- Grips a shaft to lock a hinge, and drags evenly on it when the lock is free.
- Datum: the hinge axis and the lock's mid-plane.
- Inside: a friction lining on the shaft, 22 mm across and 16 mm wide.
- Outside: a fixed housing with a 30 mm bore. On one side two M4 screws enter through its wall, 5 mm either side of the mid-plane.
- On the other side a 13.1 mm cup pushes towards the axis. Its vee slot has flat faces at 25° to the push, and its mouth, 6.4 mm wide, stands 13 mm from the axis when locked.
- Bearings leave 9 mm either side of the mid-plane.
- Push: 1100 N locked, for 22 N m on the shaft; 190 or 460 N when free. Small errors of bore or wear must hardly change the drag.
- 40 a year.

Even drag needs a ring so soft that closing it costs almost no force. I leave a band only 1 mm thick and 16 mm wide. Stiffness goes with the cube of thickness, so a 2 mm band would take eight times the force to close.

42CrMo4 suits it: 22 N m at 11 mm radius is 2 kN, and even twice that is only 250 MPa in the band's 16 mm². The bore is turned to 22.06 mm and the outside milled, which leaves a heel 8 mm wide with two M4 threads. The screws draw the heel against the housing, so the torque goes there without play.

Opposite, a 1 mm slit parts two lugs that form a wedge with flat 25° faces, 5 mm wide at its tip and 8 mm along the shaft. Taking up the 0.06 mm uses 0.19 mm of the slit, and wear may use 0.5 mm more, which is 0.16 mm off the lining's diameter. Past that the cup's mouth rides up the lugs' fillets and the ring grips less, so the lining is then due for a change. Fillets of 2.5 mm ease heel and lugs into the band.

The part in CadQuery (millimetres):

```python
"""Hinge clamp ring."""

import math
import cadquery as cq

HINGE_BEARING = (17, 30, 7)
LUG_SLOPE = math.tan(math.radians(25))
LUG_TIP_W, LUG_CORNER, RING_WALL, RING_PLAY, RING_FILLET, RING_SLIT, RING_SCREW, HEEL_W = 5, 0.3, 1, 0.06, 2.5, 1, 4, 8


def wedge_at(depth):
    """The wedge's half width, so far from its tip."""
    return LUG_TIP_W / 2 + depth * LUG_SLOPE


# From the hinge's axis: the lining and the housing's bore across; the wedge's tip along the lock.
lining, housing, width, lug_width, heel, tip = 22, HINGE_BEARING[1], 16, 8, (-5, 5), 14.5


def band_body(length, wedge):
    """The band with its heel, and with or without its wedge."""
    band, end = (lining + RING_PLAY) / 2 + RING_WALL, tip + RING_PLAY / 2
    heel_l = housing / 2 + 0.5
    body = (
        cq.Workplane("XY")
        .circle(band)
        .extrude(length / 2, both=True)
        .union(cq.Workplane("XY").box(heel_l, HEEL_W, length).translate((-heel_l / 2, 0, 0)))
    )
    if wedge:
        depth = end - 0.8 * band
        lug = (
            cq.Workplane("XY")
            .polyline([(end - depth, -wedge_at(depth)), (end, -wedge_at(0)), (end, wedge_at(0)), (end - depth, wedge_at(depth))])
            .close()
            .extrude(length / 2, both=True)
            .edges("|Z")
            .edges(">X")
            .fillet(LUG_CORNER)
        )
        body = body.union(lug)
    return (
        body.edges("|Z")
        .filter(lambda e: abs(math.hypot(e.Center().x, e.Center().y) - band) < 0.01 and abs(e.Center().y) > 1)
        .fillet(RING_FILLET)
    )


bore_r, outside_r = (lining + RING_PLAY) / 2, (housing - RING_PLAY) / 2
ring = (
    cq.Workplane("XZ")
    .polyline([
        (bore_r, -width / 2 + 0.2),
        (bore_r + 0.2, -width / 2),
        (outside_r, -width / 2),
        (outside_r, width / 2),
        (bore_r + 0.2, width / 2),
        (bore_r, width / 2 - 0.2),
    ])
    .close()
    .revolve(360, (0, 0), (0, 1))
)
slit = cq.Workplane("XY").box(housing, RING_SLIT, 2 * width, centered=(False, True, True))
heel_threads = (
    cq.Workplane("YZ", origin=(-housing / 2, 0, 0))
    .pushPoints([(0, z) for z in heel])
    .circle(RING_SCREW / 2)
    .extrude((housing - lining) / 2 + 0.3)
)

clamp = (
    band_body(width, False)
    .union(band_body(lug_width, True))
    .intersect(ring)
    .cut(slit)
    .cut(heel_threads)
)

result = clamp
```
